- Job: joins one levelling foot to a corner of a folded stainless base, and gives the bottom cover a thread.
- Datum: the foot's axis; x points to the base's end, y to its long side.
- Base walls, 3 mm thick: inner faces at x = 57 and y = 9 mm, and a 45° face 19.6 mm from the axis. The plate's underside is level with their lower edges.
- Foot: 50 mm across, pressing from below.
- Threaded boss for the foot: a 10.8 mm pin, 4.5 mm long, entering from above on the axis.
- Cover screw: M5, at x = 0, y = -35.
- Keep clear beyond y = -44 mm, where clamping nuts are fitted from below.
- Load: 180 N upward, when the 36 kg machine rocks on two feet.
- Splashes and wet wiping.
- 800 a year, four to a machine, in left- and right-hand corners.

One flat plate can serve both hands of corner if it works either way up. So every hole goes straight through and nothing marks a top or bottom.

I cut it by laser from 5 mm stainless 304, which welds to the base without a change of metal. The outline follows the three walls with a 0.1 mm gap, close enough to weld without filling. It reaches 30 mm inward, 5 mm past the foot's rim, and stops at y = -43, clear of the nuts.

The thickness comes from the cover thread: 5 mm gives six turns of M5. Strength is ample. With the wall 9 mm from the foot's axis, 180 N bends the 49 mm edge along it by 1620 N mm, about 8 MPa.

The boss hole is 11 mm, a 0.2 mm clearance on the pin, so the boss drops in and locates itself for welding.

The part in FreeCAD (millimetres):

```python
"""Corner plate. Its origin is the axis of the foot."""

from math import radians, tan
import FreeCAD as App
import Part
from FreeCAD import Vector

BASE_L = 425
BASE_W = 250
BASE_CUT = 40
SHEET = 3
FOOT_X, FOOT_Y = 152.5, 113  # from the middle of the base
CORNER_T, CORNER_IN, CORNER_Y, CORNER_GAP = 5, 30, 70, 0.1  # plates under the corners
BOSS_PIN = 11
COVER_SCREW_Y = 78


def octagon(length, width, cut):
    x, y = length / 2, width / 2
    return [(cut - x, -y), (x - cut, -y), (x, cut - y), (x, y - cut), (x - cut, y), (cut - x, y), (-x, y - cut), (-x, cut - y)]


def inset_octagon(by):
    return octagon(BASE_L - 2 * by, BASE_W - 2 * by, BASE_CUT - 2 * by * tan(radians(22.5)) / 2 ** 0.5)


bottom = -CORNER_T / 2
corner = Part.makeBox(BASE_L, BASE_W, CORNER_T, Vector(-CORNER_IN, CORNER_Y - FOOT_Y, bottom))

points = [Vector(x - FOOT_X, y - FOOT_Y, bottom) for x, y in inset_octagon(SHEET + CORNER_GAP)]
outline = Part.makePolygon(points + points[:1])
plate = Part.Face(outline).extrude(Vector(0, 0, CORNER_T)).common(corner)

pin_hole = Part.makeCylinder(BOSS_PIN / 2, CORNER_T + 2, Vector(0, 0, bottom - 1))
screw_hole = Part.makeCylinder(5 / 2, CORNER_T + 2, Vector(0, COVER_SCREW_Y - FOOT_Y, bottom - 1))

result = plate.cut(pin_hole).cut(screw_hole)
Part.show(result)
```
